Below a four-pole lightning surge protector, this part links four earth terminals at 36 mm pitch, and the earth wire leaves from the third. From the housings' underside and the back of the terminals' copper tongues, against which the part is clamped, the screws' axes lie 9 mm up, the mouths are 7.8 mm wide and reach 9.2 mm rearward, a ledge closes them 14.7 mm up, and the third must also admit a wire core 6.9 mm across; an insulating sleeve has a slot 124.5 mm long and 2.48 mm high, centred 2.7 mm below the underside and 1 mm right of the terminals' middle, 10.8 to 21.8 mm forward, with two 3.4 mm holes in its upper wall, 36 mm either side of the slot's middle and 16.5 mm forward. Each pole may discharge 25 kA (10/350 µs, 156,250 A²s) at once, so 75 kA can pass to the third terminal; 20,000 are needed a year.

Four terminals have to meet at one wire without joints in between, so bar and pins are one piece of 2.28 mm copper. A progressive die cuts the pins free and bends them up, with an inside radius of one thickness. Then the comb is tinned for its clamped contacts.

The 124 x 10.5 mm back fills the sleeve's slot. Two half-sheared pegs, 3 mm wide and 0.6 mm high, snap into the sleeve's holes and need no extra parts.

Each pin is 7.1 mm wide, which leaves 0.35 mm on either side in the mouth. It ends 4.7 mm past the screw's axis and 1 mm short of the ledge.

The third pin is the hottest place, with 75 kA in 7.1 x 2.28 = 16.2 mm². 9 x 156,250 / 16.2² gives about 5,400 A²s/mm⁴; at some 200 per kelvin, it warms by 27 K. A thicker pin would block the wire: 9.2 - 2.28 leaves just 6.9 mm, so the largest rigid core is to be tested.

CAD program (FreeCAD, mm):

```python
"""Earth comb.

The origin is the middle of the 124 mm back's front edge, at half its thickness: 21.8 mm forward of the
tongues' back, 2.7 mm below the housings' underside and 1 mm right of the terminals' middle.
+x points right, +y rearward and +z up.
"""

import math

import FreeCAD as App
import Part
from FreeCAD import Vector

POLES = 4
POLE_PITCH = 36
POLE_X = [(i - (POLES - 1) / 2) * POLE_PITCH for i in range(POLES)]
TERMINAL_X = 9
BAR_Y = -19
BAR_T = 2.28
BAR_BACK = BAR_Y + BAR_T
COMB_T, COMB_W, COMB_L, PIN_W, PIN_L = 2.28, 10.5, 124, 7.1, 13
PEG_D, PEG_H, PEGS = 3, 0.6, [(x, COMB_W / 2) for x in (-POLE_PITCH, POLE_PITCH)]  # they catch in the sleeve
SLEEVE_FRONT = -40
SLEEVE_WALL = 1.5
COMB_X = -8
COMB_Y = SLEEVE_FRONT + SLEEVE_WALL
PIN_X = [x - TERMINAL_X - COMB_X for x in POLE_X]
PIN_Y = BAR_BACK + COMB_T / 2 - COMB_Y
PIN_LINE = [(0, 0), (PIN_Y, 0), (PIN_Y, 1.5 * COMB_T + PIN_L)]


def bent(x, line, thickness, radius):
    """The section of a bent strip about its middle line."""
    # The line runs along +y, then turns up along +z
    (y0, z0), (y1, z1), (y2, z2) = line
    half = thickness / 2
    cy, cz = y1 - radius - half, z1 + radius + half  # centre of the bend
    outer = radius + thickness
    diagonal = math.sqrt(0.5)

    a = Vector(x, y0, z0 - half)
    b = Vector(x, cy, z1 - half)
    b_mid = Vector(x, cy + outer * diagonal, cz - outer * diagonal)
    c = Vector(x, y1 + half, cz)
    d = Vector(x, y2 + half, z2)
    e = Vector(x, y2 - half, z2)
    f = Vector(x, y1 - half, cz)
    f_mid = Vector(x, cy + radius * diagonal, cz - radius * diagonal)
    g = Vector(x, cy, z1 + half)
    h = Vector(x, y0, z0 + half)
    edges = [
        Part.LineSegment(a, b).toShape(),
        Part.Arc(b, b_mid, c).toShape(),
        Part.LineSegment(c, d).toShape(),
        Part.LineSegment(d, e).toShape(),
        Part.LineSegment(e, f).toShape(),
        Part.Arc(f, f_mid, g).toShape(),
        Part.LineSegment(g, h).toShape(),
        Part.LineSegment(h, a).toShape(),
    ]
    return Part.Face(Part.Wire(edges))


def pegs(z):
    return [Part.makeCylinder(PEG_D / 2, PEG_H, Vector(x, y, z)) for x, y in PEGS]


comb = Part.makeBox(COMB_L, COMB_W, COMB_T, Vector(-COMB_L / 2, 0, -COMB_T / 2))
pins = [
    bent(x - PIN_W / 2, PIN_LINE, COMB_T, COMB_T).extrude(Vector(PIN_W, 0, 0))
    for x in PIN_X
]
comb = comb.multiFuse(pins).removeSplitter()

# Half-sheared pegs
comb = comb.multiFuse(pegs(COMB_T / 2))
for peg in pegs(-COMB_T / 2):
    comb = comb.cut(peg)

result = comb.removeSplitter()
Part.show(result)
```
